An acrylic hood, 1.2 m long, sags at its front edge over the years. Please design the member that prevents it.

It runs under the top, whose underside is at z = 362 above the bench, directly behind an acrylic bar whose rear face is at y = -66. The hood's ends are 1,180 mm apart inside. On each end a support 10 mm long will be cemented beneath your member, at the height you need.

It carries half of the top, the bar and three doors: 40 N, spread along its length, besides its own weight. The sag must stay below 1 mm for good. The bar is to be fixed to it at x = -290, 0 and 290 from the middle, at z = 351, with M3 screws from the front.

A moving arm passes below and reaches z = 311. The air holds xylene vapour and moisture. 200 a year.

Permanent load rules out plastic, which creeps, and the damp chamber rules out bare steel. A stock rectangular tube of stainless 304 needs only sawing and three threads.

The section is 25 mm high, 15 wide and 2 thick, upright because the load is. Its second moment is (15 x 25³ - 11 x 21³) / 12 = 11,000 mm⁴. With its own 13 N the load is 53 N, and over 1,178 mm the sag is 5 x 53 x 1,178³ / (384 x 193,000 x 11,000) = 0.5 mm. The same tube in acrylic would sag some fifty times as far at once, and then creep.

It ends at z = 337, which leaves 26 mm above the arm. The length of 1,178 mm leaves 1 mm at each end and 9 mm of bearing on each support.

The M3 threads are cut in the front wall alone: four turns in 2 mm, enough to keep the bar against the tube.

The part in build123d (millimetres):

```python
"""Hood stiffener. A steel tube from seat to seat under the top's front edge: it carries top and doors, and doesn't creep."""

from build123d import *

RIGHT = (1, 0, 0)
FRONT = (0, -1, 0)
BACK = (0, 1, 0)
BELOW = (Align.CENTER, Align.CENTER, Align.MAX)
LENGTH = 1200
HEIGHT = 368
COVER_T = 10
SIDE_X = LENGTH / 2 - COVER_T
HINGE_Y = -102
TOP_T = 6
BLOCK_T = 10
BAR_Y, BAR_H = HINGE_Y + 26, 22
BAR_FIXINGS = [(x, BAR_Y, HEIGHT - TOP_T - BAR_H / 2) for x in (-290, 0, 290)]
STIFFENER = (2 * SIDE_X - 2, 15, 25)
STIFFENER_T = 2
STIFFENER_AT = (0, BAR_Y + BLOCK_T + STIFFENER[1] / 2, HEIGHT - TOP_T - STIFFENER[2] / 2)


def on(points, way, lift=0):
    """Places at the points, their z along way, lifted along it."""
    return [Plane(Vector(p) + Vector(way) * lift, z_dir=way).location for p in points]


def bore(points, way, d, depth, lift=0):
    """Round holes, sunk from a face that looks along way."""
    with Locations(*on(points, way, lift)):
        Cylinder(d / 2, depth, align=BELOW, mode=Mode.SUBTRACT)


with BuildPart() as stiffener:
    with BuildSketch(Plane(STIFFENER_AT, x_dir=BACK, z_dir=RIGHT)):
        RectangleRounded(*STIFFENER[1:], STIFFENER_T)
        Rectangle(STIFFENER[1] - 2 * STIFFENER_T, STIFFENER[2] - 2 * STIFFENER_T, mode=Mode.SUBTRACT)
    extrude(amount=STIFFENER[0] / 2, both=True)
    bore(BAR_FIXINGS, FRONT, 3, STIFFENER_T, lift=-BLOCK_T)

result = stiffener.part
```
